- Keeps the grease of a robot's hollow slewing drive away from the cables that run up its middle.
- Datum: a flat seat on the drive's lid, with a 110 bore below it and six M6 threads on a 130 circle. The tube hangs from here, its flange bedded on anaerobic sealant, and turns with the lid, 160° each way at 53°/s.
- It passes through a drive sleeve of 118 bore that turns much faster and must not touch it.
- A fixed lip seal, 110 x 130 x 12, lies 270 to 282 below the datum.
- Inside: a conduit and six cables, spread over an 86 circle, held at the top in a rubber plug that needs about 5 of rubber outside them. A rubber lip guards the lower mouth.
- Load: its own weight and the cables' twist. 200 a year.

The space between cables and sleeve is narrow. The seal sets 110 outside, which leaves 4 to the sleeve all round. A bore of 98 leaves 6 of rubber outside the cables, and a wall of 6, stiff enough for a tube that carries almost nothing.

I turn it from C45 hollow bar, whose bore is opened to 98 and gets a lead-in at each end, for the plug and the lip. The outside is turned to 109.9, which slips through the lid's bore.

It is 286 long under its flange, so it passes the seal by 4. The tube comes down on the lip from its open side, and a seal for 110 wants an end of 104.5 or less: a short taper to 108 would leave it 3.5 too wide, and the lip might be cut or folded under. So the last 5 taper from 109.9 to 104.5, about 28° to the axis, with both edges rounded to a radius of 1; the whole taper lies below the lip. At 53°/s the surface moves only about 50 mm/s under the seal, so it need not be ground. But the spiral that turning leaves would wear the lip and lead grease past it, so from 268 to 280 under the flange the outside is polished, without feed, to Ra 0.8 or finer.

The flange is 146 across and 8 thick, with six clearance holes. Blackening is enough, as grease covers most of the outside.

The model, in CadQuery, shows neither the polish nor the sealant:

```python
"""Cable tube."""

import cadquery as cq

M6_CLEAR = 6.6  # ISO 273
TUBE_D = 110
TUBE_BORE = 98
TUBE_FLANGE = 146
TUBE_FLANGE_T = 8
TUBE_PCD = 130
TUBE_END = 232
TUBE_PLAY = 0.1
TUBE_TIP, TUBE_TAPER, TIP_EDGE = 104.5, 5, 1  # the end that enters the lip seal: across, length of its taper, rounding of the taper's edges
CASE_Z = 495
HOUSING_T = 20


def turned(profile):
    """A profile of (diameter, z) revolved about z."""
    return cq.Workplane("XZ").polyline([(d / 2, z) for d, z in profile]).close().revolve(360, (0, 0), (0, 1))


TUBE_SEAT = HOUSING_T + 3
TUBE_LENGTH = CASE_Z + TUBE_SEAT - TUBE_END
TUBE_PROFILE = [(TUBE_BORE + 2, -TUBE_LENGTH), (TUBE_TIP, -TUBE_LENGTH), (TUBE_D - TUBE_PLAY, TUBE_TAPER - TUBE_LENGTH), (TUBE_D - TUBE_PLAY, 0), (TUBE_FLANGE, 0),
                (TUBE_FLANGE, TUBE_FLANGE_T - 1), (TUBE_FLANGE - 2, TUBE_FLANGE_T), (TUBE_BORE + 2, TUBE_FLANGE_T), (TUBE_BORE, TUBE_FLANGE_T - 1), (TUBE_BORE, 1 - TUBE_LENGTH)]

part = (
    turned(TUBE_PROFILE)
    .edges()
    .filter(lambda e: e.geomType() == "CIRCLE" and e.radius() > TUBE_BORE / 2 + 2 and e.Center().z < TUBE_TAPER + 1 - TUBE_LENGTH)
    .fillet(TIP_EDGE)
)

# tube screws
result = (
    part.faces(">Z")
    .workplane(origin=(0, 0, TUBE_FLANGE_T))
    .polarArray(TUBE_PCD / 2, 30, 360, 6)
    .hole(M6_CLEAR, TUBE_FLANGE_T)
)
```
